- Ties the tops of a table's two front legs together above the drawer, and holds the tabletop at the middle of its front end.
- Datum: midpoint between the legs, at the tabletop's underside.
- Legs: mahogany, 54 mm square, inner faces 324 mm apart. Each has a socket open at the top: 24 mm deep into the leg, 34 mm wide and 14 mm down at its far end, narrowing towards the face at 8 degrees, with 8 mm corner radii.
- The drawer front's upper edge is 17 mm below the datum and must pass freely.
- The tabletop is 18 mm thick. A 4 x 30 mm screw from below holds it at the datum and must end at least 3 mm under the show face.
- The legs tend to spread when the table is dragged.
- 120 a year, one per table. The front edge is on view.

Legs that spread would pull a plain tenon along its length, with only glue to hold it, so each end is a dovetail that drops into its leg from above and locks lengthwise. The tail is 34 mm wide and 14 mm thick at its end, less 0.1 mm of glue gap at each flank. Its corners are rounded to seat in the routed socket.

The rail is mahogany because its edge shows. A thickness of 16 mm leaves 1 mm over the drawer front. It also lets the 30 mm screw enter the tabletop by 14 mm, which leaves 4 mm under the show face. The width of 54 mm matches the legs, so the rail is flush with them front and back.

It is sawn to section and stood on each end for the router to cut the tail. The one screw hole is countersunk from below in a jig.

The model, in OpenSCAD:

```openscad
// Upper rail. The origin is the rail's middle, 8 mm below the tabletop's underside; +z is up.

$fn = 96;

LEG = 54;
LEG_X = 189;
UPPER_T = 16;
END_SPAN = 2 * LEG_X - LEG;
GLUE = 0.1;
RAIL_TAIL = [34, 14, 24, 8];  // width, thick, length, r
TAIL_SLOPE = 8;
CLEAR_D = 4.5;
SINK_D = 8;
eps = 0.01;

function tailed_length(span, tail) = span + 2 * (tail[2] - GLUE);

// A socket, or with a gap at its flanks a tail: sunk below z = 0 and centred on the wood's edge at x = 0.
// It runs on past z = 0 by eps.
module dovetail(width, thick, length, r, gap = 0) {
    h = length + eps;
    hull()
        for (x = [-1, 1], y = [-1, 1])
            translate([x * (thick - r + gap), y * (width / 2 - r), -length])
                cylinder(h = h, r1 = r - gap, r2 = r - gap - h * tan(TAIL_SLOPE));
}

// On the end of a board at x = end, flush with its face at z = face.
module add_tails(tail, end, centres, face) {
    for (y = centres)
        translate([end, y, face])
            rotate([0, -90 * sign(end), 0])
                dovetail(tail[0], tail[1], tail[2], tail[3], GLUE);
}

// Countersunk from the face at z = 0, up through the wood.
module csk_hole(d, sink_d, depth) {
    translate([0, 0, -eps]) {
        cylinder(h = depth + 2 * eps, d = d);
        cylinder(h = sink_d / 2 + eps, r1 = sink_d / 2 + eps, r2 = 0);
    }
}

module rail() {
    difference() {
        intersection() {
            union() {
                cube([END_SPAN, LEG, UPPER_T], center = true);
                for (s = [-1, 1])
                    add_tails(RAIL_TAIL, s * END_SPAN / 2, [0], UPPER_T / 2);
            }
            cube([tailed_length(END_SPAN, RAIL_TAIL), LEG, UPPER_T], center = true);
        }
        translate([0, 0, -UPPER_T / 2])
            csk_hole(CLEAR_D, SINK_D, UPPER_T);
    }
}

rail();
```
